An inflatable arm bends where its flat inner wall flexes. That wall is made in lengths; this one backs a cushion and the fold after it, in the left half of the arm. Datum: the middle of the cushion's first mouth, x to the arm's tip, y down, z toward the cushion.

- Cushion: 39 mm long, its second mouth centred at (39, 2). Its seam reaches 38 mm to each side at both mouths.
- The cushion has holes for 2.5 mm cable ties at (26, -42) and (26, 46).
- The previous length of wall ends 21.8 mm past the first mouth.
- Fold: 35 mm long and 75 mm wide, bending 40 degrees each way, 24 degrees away from the cushion as built. Its cuff runs on for 15.5 mm.
- The next length begins 16.8 mm past the fold.
- Proof at 150 kPa pulls it lengthwise with 334 N. It must not stretch.
- Ten a year.

If this wall stretched, the hinge line would wander, so the laser cuts it with the warp along the arm. It is 0.5 mm coated nylon, which heat-seals to its neighbours. In the fold it is 75 mm wide, like the fold itself, and carries 334 / 75 = 4.5 N/mm, against about 20 that the cloth bears.

It begins 16.8 mm past the first mouth, so the previous length laps it by 5 mm. At its own far end it does the same: it runs on through the fold and under the whole cuff, climbs one cloth thickness at 30 degrees, and laps the next length by 5 mm. No seam then has to step over more than one ply at a time, which is where a weld would leak.

Under the cushion its outline is the cushion's own, with two ears and 3.4 mm holes for the ties. Cut flat, it is about 79 mm long.

The part in build123d (millimetres):

```python
"""Left wall D."""

import math
from collections import namedtuple
from build123d import *

RIGHT, LEFT = 1, -1  # the wearer's
CLOTH = 0.5  # nylon with a TPU coat on both faces; it bears 20 N/mm, and a seam 6 N/mm in peel
SEAM = 5
LAP = 5  # a cushion's mouth lies this far on the cuff of its fold
JOGGLE_TURN = 30  # a length of held wall runs on through its fold and under the cuff, then climbs onto the next length and laps it
JOGGLE = [(JOGGLE_TURN, 2 * CLOTH), CLOTH * (3 * math.cos(math.radians(JOGGLE_TURN)) - 2) / math.sin(math.radians(JOGGLE_TURN)), (-JOGGLE_TURN, CLOTH)]
TIE_HOLE, EAR_RADIUS, EAR_FOOT = 3.4, 4.5, 22
Fold = namedtuple("Fold", "length turn half bulge edge cuff smooth ease pleats laps", defaults=((),))
TRUNK_MOUTH, TRUNK_EDGE = (30, 48), 38  # the bulge is half the trunk's width
Swing = namedtuple("Swing", "length turn range ease")
LONG, SHORT = Swing(35, 24, 40, 12), Swing(16, 12, 15, 20)
GORE_SPARE = 2  # degrees beyond the range
twin_pleats = lambda *rows: sorted({*rows, *((1 - share, *sizes) for share, *sizes in rows)})
swing_fold = lambda swing, way, cuff, *rows: Fold(swing.length, way * swing.turn, *TRUNK_MOUTH, TRUNK_EDGE, cuff, -swing.range - GORE_SPARE, swing.ease, twin_pleats(*rows))
STRAIGHT_FOLD = swing_fold(LONG, 0, 6, (0.05, 29.5, 47, 1), (0.19, 29, 36, 0.95), (0.34, 29.5, 47, 1), (0.5, 29.5, 48, 1))
SHUT_FOLD = swing_fold(LONG, 1, 6, (0.24, 29, 32.5, 0.95), (0.5, 29.5, 48, 1))
OPEN_FOLD = swing_fold(LONG, -1, 15.5, (0.1, 29.5, 47.5, 1), (0.24, 29.5, 41, 1), (0.38, 29.5, 47.5, 1))
SHORT_SHUT_FOLD = swing_fold(SHORT, 1, 10.5, (0.5, 29, 35, 0.95))
SHORT_OPEN_FOLD = swing_fold(SHORT, -1, 10.5, (0.25, 29.5, 47.5, 1), (0.5, 29.5, 44.5, 1))
OPPOSITE = [(SHUT_FOLD, OPEN_FOLD), (SHORT_SHUT_FOLD, SHORT_OPEN_FOLD)]  # in the right bladder and in the left one
ROOT_RADIUS = 56
ROOT_FOLD = Fold(ROOT_RADIUS * math.pi / 2, 90, *TRUNK_MOUTH, TRUNK_EDGE, 6, 90, 0, twin_pleats((0.2, 31, 48, 1), (0.5, 29, 47.5, 1)), laps=(0.5,))
Cushion = namedtuple("Cushion", "length rise before after rows ears corners inlet eyes new_wall laps", defaults=((), (), None, (), False, ()))
TIP_RISE, GRIPPER_START = -6, 40
TIP_EARS, GRIPPER_EARS = [(26, 37), (26, -39)], [(47, 31), (47, -40), (62, 31), (62, -41)]
RIGHT_TIP = Cushion(GRIPPER_START - 1, 0, STRAIGHT_FOLD, None, [(12, 0, 30, 48.5, 1), (20, 0, 30, 47, 1), (27, 0, 29, 36, 1.05), (31, 0, 29, 16, 1.35), (33, 0, 29, 2, 1.6)], ears=TIP_EARS, laps=(21,))
ROOT = Cushion(76, 0, None, ROOT_FOLD, [(6, 0, 32, 2, 1.7), (12, 0, 32, 22, 1.4), (23, 0, 32, 43, 1.05), (34, 0, 31, 48, 1), (48, 0, 31, 48.5, 1), (62, 0, 32, 48.5, 1)], inlet=(36, 0), laps=(23,))
TRUNK = [
    Cushion(22, 0, ROOT_FOLD, SHORT_SHUT_FOLD, [(11, 0, 30.5, 48.5, 1)]),
    Cushion(36, 0, SHORT_SHUT_FOLD, SHORT_SHUT_FOLD, [(13, 0, 32, 49, 1), (23, 0, 32, 49, 1)], ears=[(18, 43), (18, -43)], new_wall=True),
    Cushion(76, -9, SHORT_SHUT_FOLD, SHUT_FOLD, [(14, 0, 32, 49, 1), (36, -4, 32, 50, 0.9), (58, -9, 32, 49, 1)], ears=[(26, -44)], eyes=[(65, 36)], corners=[(48, -55, 20)], new_wall=True),
    Cushion(39, -2, SHUT_FOLD, SHUT_FOLD, [(13, 0, 31.5, 49, 1), (26, -2, 31.5, 49, 1)], ears=[(26, 42), (26, -46)], new_wall=True),
    Cushion(68, -35, SHUT_FOLD, STRAIGHT_FOLD, [(14, 0, 32, 49, 1), (26, -4, 31, 49, 0.95), (37, -13, 30, 48, 0.9), (48, -25, 30, 48, 0.95), (57, -33, 30.5, 48.5, 1)],
            ears=[(33, -56), (57, 11), (57, -77)], corners=[(10, 49, 20)], new_wall=True),
    Cushion(76, TIP_RISE, STRAIGHT_FOLD, None, [(14, 0, 30, 48.5, 1), (28, -2, 28, 47, 1), (46, -4, 27, 43, 1), (58, -6, 27, 32, 1.1), (66, -6, 27, 15, 1.4), (70, -6, 27, 2, 1.6)],
            ears=TIP_EARS + GRIPPER_EARS, corners=[(73, 78, 16)], laps=(48,)),
]
EYE_HOLE = 9
EYE_RADIUS = 10
EYE_FOOT = 22


def arc_end(length, turn):
    """The frame at the end of a held wall that turns by so many degrees toward z."""
    if not turn:
        return Pos(length, 0, 0)
    radius = length / math.radians(turn)
    return Pos(0, 0, radius) * Rot(0, -turn, 0) * Pos(0, 0, -radius)


def eased(rows, count):
    """Rows at even steps, on curves through the given ones that never overshoot them."""
    steps = [math.hypot(b[0] - a[0], max(abs(v - u) for u, v in zip(a[1:], b[1:]))) for a, b in zip(rows, rows[1:])]
    rates = [[(v - u) / h for u, v in zip(a, b)] for a, b, h in zip(rows, rows[1:], steps)]
    slopes = [rates[0], *([2 * p * q / (p + q) if p * q > 0 else 0 for p, q in zip(a, b)] for a, b in zip(rates, rates[1:])), rates[-1]]
    out = []
    for i in range(count):
        s, k = i * sum(steps) / (count - 1), 0
        while k < len(steps) - 1 and s > steps[k]:
            s, k = s - steps[k], k + 1
        t, h = s / steps[k], steps[k]
        out.append([(1 + 2 * t) * (1 - t) ** 2 * a + t * (1 - t) ** 2 * h * p + t * t * (3 - 2 * t) * b + t * t * (t - 1) * h * q for a, b, p, q in zip(rows[k], rows[k + 1], slopes[k], slopes[k + 1])])
    return out


def room_rows(c):
    """A cushion's rows, from the lap at one mouth to that at the other."""
    first = [(LAP, 0, c.before.half - CLOTH, c.before.bulge, 1)] if c.before else []
    last = [(c.length - LAP, c.rise, c.after.half - CLOTH, c.after.bulge, 1)] if c.after else []
    return [*first, *c.rows, *last]


def wall_start(c):
    """Where the held wall begins under a cushion."""
    return c.before.cuff + ribbon_frames(JOGGLE)[-1].position.X if c.new_wall else 0


def mouths_of(c):
    """The folds at a cushion's ends, each with the middle of its mouth, and how far in the cushion's seam rides a ply higher: on the cuff, and on the held wall's lap."""
    ends = [(c.before, (0, 0), c.new_wall), (c.after, (c.length, c.rise), False)]
    return [(fold, at, wall_start(c) + LAP if lapped else fold.cuff) for fold, at, lapped in ends if fold]


def left_of(c):
    """The left bladder's folds are open where the right one's are shut."""
    return c._replace(**{end: opened for end in ("before", "after") for shut, opened in OPPOSITE if getattr(c, end) == shut})


def seam_rows(c):
    """The margin as rows (x, y, half height). It lies a full seam from the air room, measured square to its foot, and is as wide as a fold where it laps one."""
    feet, margin, mouths = eased(room_rows(c), 60), 2 * CLOTH + SEAM, mouths_of(left_of(c))
    start, end = mouths[0][2] if c.before else feet[0][0], c.length - mouths[-1][2] if c.after else feet[-1][0]
    steps = max(math.ceil((end - start) / 4), 1)

    def reach(x, way):
        beside_room = [way * y + half + math.sqrt(margin**2 - (x - at) ** 2) for at, y, half, *_ in feet if abs(x - at) < margin]
        beside_folds = [way * y + fold.edge - max(abs(x - at) - lapped, 0) for fold, (at, y), lapped in mouths]
        return round(max(*beside_room, *beside_folds), 1)

    rows = [(x, (reach(x, 1) - reach(x, -1)) / 2, (reach(x, 1) + reach(x, -1)) / 2) for x in (start + (end - start) * k / steps for k in range(steps + 1))]
    return [(0, *((0, c.before.edge) if c.before else rows[0][1:])), *rows, (c.length, *((c.rise, c.after.edge) if c.after else rows[-1][1:]))]


def seam_outline(c, past=0.0):
    """A cushion's welded margin with its ears, eyes and corners. past: it runs on beyond its mouths."""
    rows = seam_rows(c)
    rows = [*[(-past, *rows[0][1:])] * bool(past and c.before), *rows, *[(c.length + past, *rows[-1][1:])] * bool(past and c.after)]

    def rim(x, share):
        a, b = next((a, b) for a, b in zip(rows, rows[1:]) if x <= b[0])
        t = (x - a[0]) / (b[0] - a[0])
        return x, (1 - t) * (a[1] + share * a[2]) + t * (b[1] + share * b[2])

    with BuildSketch() as outline:
        Polygon(*[(x, y - half) for x, y, half in rows], *[(x, y + half) for x, y, half in reversed(rows)], align=None)
        for x, y, foot, radius in [*((x, y, EAR_FOOT, EAR_RADIUS) for x, y in c.ears), *((x, y, EYE_FOOT, EYE_RADIUS) for x, y in c.eyes), *((x, y, foot, 2.5) for x, y, foot in c.corners)]:
            way, near, far = math.copysign(1, y - rim(x, 0)[1]), max(x - foot / 2, 0), min(x + foot / 2, c.length)
            corners = [rim(near, way), rim(near, 0), rim(far, 0), rim(far, way), (x + 0.8 * radius, y + way * 0.6 * radius), (x - 0.8 * radius, y + way * 0.6 * radius)]
            Polygon(*corners[:: int(way)], align=None)
            with Locations((x, y)):
                Circle(radius)
        for at, diameter in [*((at, TIE_HOLE) for at in c.ears), *((at, EYE_HOLE) for at in c.eyes)]:
            with Locations(at):
                Circle(diameter / 2, mode=Mode.SUBTRACT)
    return outline.sketch


def outline_between(c, start, end):
    """A cushion's outline from one x to another."""
    seam = seam_outline(c)
    with BuildSketch() as outline:
        add(seam)
        with Locations((start, 0)):
            Rectangle(end - start, 6 * TRUNK_EDGE, align=(Align.MIN, Align.CENTER), mode=Mode.INTERSECT)
    return outline.sketch


def plate(outline, thickness):
    """A flat piece, cut from sheet."""
    with BuildPart() as piece:
        extrude(outline, amount=thickness, dir=(0, 0, 1))
    return piece.part


def ribbon_frames(path):
    """The frame at the start of each stretch of a path, and at its end. A stretch is a length, or (degrees toward z, radius)."""
    frames = [Location()]
    for step in path:
        frames.append(frames[-1] * (arc_end(abs(math.radians(step[0])) * step[1], step[0]) if isinstance(step, tuple) else Pos(step, 0, 0)))
    return frames


def ribbon_section(path, thickness):
    """The edge view of a strip whose underside follows the path."""
    frames, sides = ribbon_frames(path), []
    for z in (0, thickness):
        at = lambda frame: (frame * Pos(0, 0, z)).position
        sides += [Edge.make_three_point_arc(at(a), at(a * ribbon_frames([(step[0] / 2, step[1])])[1]), at(b)) if isinstance(step, tuple) else Edge.make_line(at(a), at(b)) for step, a, b in zip(path, frames, frames[1:])]
    ends = [Edge.make_line(frame.position, (frame * Pos(0, 0, thickness)).position) for frame in (frames[0], frames[-1])]
    return Face(Wire.combine([*sides, *ends])[0])


def ribbon(path, width, thickness):
    with BuildPart() as strip:
        extrude(ribbon_section(path, thickness), amount=width / 2, dir=(0, 1, 0), both=True)
    return strip.part


Stretch = namedtuple("Stretch", "cushion outline path")


def through(fold, inside=0):
    """A fold's stretch of path, for a band that lies so far inside its curl."""
    return (fold.turn, fold.length / abs(math.radians(fold.turn)) - inside) if fold.turn else fold.length


def held_wall(*cushions):
    """One length of held wall. It doesn't stretch, so it is the hinge of its folds, and it takes no set."""
    paths = [[through(c.after)] if c.after else [] for c in cushions]
    paths[-1] += [cushions[-1].after.cuff, *JOGGLE, LAP] if cushions[-1].after else []
    return [Stretch(c, outline_between(c, wall_start(c), c.length), path) for c, path in zip(cushions, paths)]


def band(stretches, thickness=CLOTH, inset=CLOTH):
    """inset: how much narrower it is in a fold, on each side."""
    frame, parts = Location(), []
    for c, outline, path in stretches:
        parts.append(frame * plate(outline, thickness))
        if path:
            mouth = frame * Pos(c.length, c.rise)
            parts.append(mouth * ribbon(path, 2 * (c.after.edge - inset), thickness))
            frame = mouth * ribbon_frames(path)[-1]
    with BuildPart() as sheet:
        add(parts)
    return sheet.part


TRUNK_WALLS = {"root wall": [ROOT, TRUNK[0]], "wall B": [TRUNK[1]], "wall C": [TRUNK[2]], "wall D": [TRUNK[3]], "wall E": TRUNK[4:]}


def trunk_wall(name, side):
    return held_wall(*((RIGHT_TIP if c == TRUNK[-1] else c) if side == RIGHT else left_of(c) for c in TRUNK_WALLS[name]))


piece = band(trunk_wall("wall D", LEFT))

with BuildPart() as left:
    add(piece.mirror(Plane.XZ))

result = left.part
```
